- Brings the supply from a cable lug to the fixed contact of one pole in an 80 A breaker, and helps to throw the contacts apart on a 25 kA fault.
- Datum: terminal screw axis on the base's seat; x inward, z up.
- Lug: M8 screw, nut held in the base below. Seat 15.3 mm wide.
- Base: M3 screw from below at x 9.7. A channel 15.4 mm wide at its floor, z -18, runs inward from x 14.7.
- Fixed contact: 7 x 5 mm, centred on x 34, underside at z -9. An arc runner 8 mm wide lies beside it on the terminal side and needs about 5 mm of landing.
- Moving arm: lies above the contact and carries the current on inward.
- Lowest arc plate: z -6.1.
- Arc shield: a moulded insulator 3.9 mm thick that fills the space under the fixed contact's seat, between the strap's legs.
- Three per breaker, 300,000 a year.

To push the arm open, current under the contact must run against the current in the arm. The strap therefore drops at x 15, runs inward along the channel floor, and doubles back under the contact. There the current flows outward while the arm carries it inward, so the two repel.

It is copper ETP, 15 x 2.5 mm: 80/37.5 = 2.1 A/mm² away from the holes. At 300,000 a year it comes from a progressive die, which hems the loop first. The bends have a 2 mm inside radius, which leaves 4 mm between the loop's legs for insulation.

The upper leg runs 13 mm back from the loop. That seats the 7 mm contact and leaves 5.5 mm beyond it for the runner.

The pad has an 8.4 mm hole for the lug screw and an M3 thread for the screw from below, tapped after bending. Silver plating keeps the lug joint's resistance low.

CAD program (FreeCAD, mm):

```python
"""Line strap. The strap doubles back under its tip: the opposed currents throw the arm open and drive the arc into the plates.

The origin is the terminal screw's axis on the base's seat, z up. Here x points outward, so the brief's inward x is negative.
"""

import math

import FreeCAD as App
import Part
from FreeCAD import Vector

PIT = 3
TERMINAL_X, PAD_Z, PAD_W, PAD_END, LUG_HOLE = 66, 21, 15, 8.5, 8.4  # terminal face: M8 cable lugs, with 10 of room for the palm
STRAP_T, STRAP_R = 2.5, 2
STRAP_DROP, LOOP_X, LOOP_LEG, PAD_SCREW_X = 15, 28, 13, 56.3
PAD = [(PAD_END - 2, -PAD_W / 2, 1.5), (PAD_END, -5.8, 1.2), (PAD_END, 5.8, 1.2), (PAD_END - 2, PAD_W / 2, 1.5)]
PAD_HOLES = [(0, 0, LUG_HOLE), (PAD_SCREW_X - TERMINAL_X, 0, 3)]


def sketch(corners, z):
    """Face at height z through corners (x, y, radius)."""
    points = [Vector(x, y, z) for x, y, r in corners]
    edges, ends = [], []
    for i, (x, y, r) in enumerate(corners):
        p = points[i]
        if not r:
            ends.append((p, p))
            continue
        a = (points[i - 1] - p).normalize()
        b = (points[(i + 1) % len(points)] - p).normalize()
        half = a.getAngle(b) / 2
        start, end = p + a * (r / math.tan(half)), p + b * (r / math.tan(half))
        middle = p + (a + b).normalize() * (r / math.sin(half) - r)
        ends.append((start, end))
        edges.append((i, Part.Arc(start, middle, end).toShape()))
    arcs = dict(edges)
    outline = []
    for i in range(len(corners)):
        if i in arcs:
            outline.append(arcs[i])
        outline.append(Part.LineSegment(ends[i][1], ends[(i + 1) % len(ends)][0]).toShape())
    return Part.Face(Part.Wire(outline))


t, r, low, drop, loop = STRAP_T, STRAP_R, PIT - PAD_Z, -STRAP_DROP, LOOP_X - TERMINAL_X

# side profiles, drawn in XY and then stood up into XZ
mid, top, leg_end = low + t + r, low + 2 * (t + r), loop + LOOP_LEG
a, b, c, d, e, f = [
    Vector(x, y, -PAD_W)
    for x, y in [(loop, low), (loop, top), (leg_end, top), (leg_end, top - t), (loop, top - t), (loop, low + t)]
]
hairpin = Part.Face(Part.Wire([
    Part.Arc(a, Vector(loop - r - t, mid, -PAD_W), b).toShape(),
    Part.LineSegment(b, c).toShape(),
    Part.LineSegment(c, d).toShape(),
    Part.LineSegment(d, e).toShape(),
    Part.Arc(e, Vector(loop - r, mid, -PAD_W), f).toShape(),
    Part.LineSegment(f, a).toShape(),
]))
strap = sketch([(10, 0, 0), (10, t, 0), (drop - t, t, r + t), (drop - t, low + t, r), (loop, low + t, 0), (loop, low, 0), (drop, low, r + t), (drop, 0, r)], -PAD_W)
width = Vector(0, 0, 2 * PAD_W)
body = strap.extrude(width).fuse(hairpin.extrude(width)).removeSplitter()
body.rotate(Vector(0, 0, 0), Vector(1, 0, 0), 90)

# plan outline with the pad's holes
plan = sketch([(-50, -PAD_W / 2, 0), *PAD, (-50, PAD_W / 2, 0)], -20).extrude(Vector(0, 0, 40))
for x, y, dia in PAD_HOLES:
    plan = plan.cut(Part.makeCylinder(dia / 2, 40, Vector(x, y, -20)))

result = body.common(plan).removeSplitter()
Part.show(result)
```
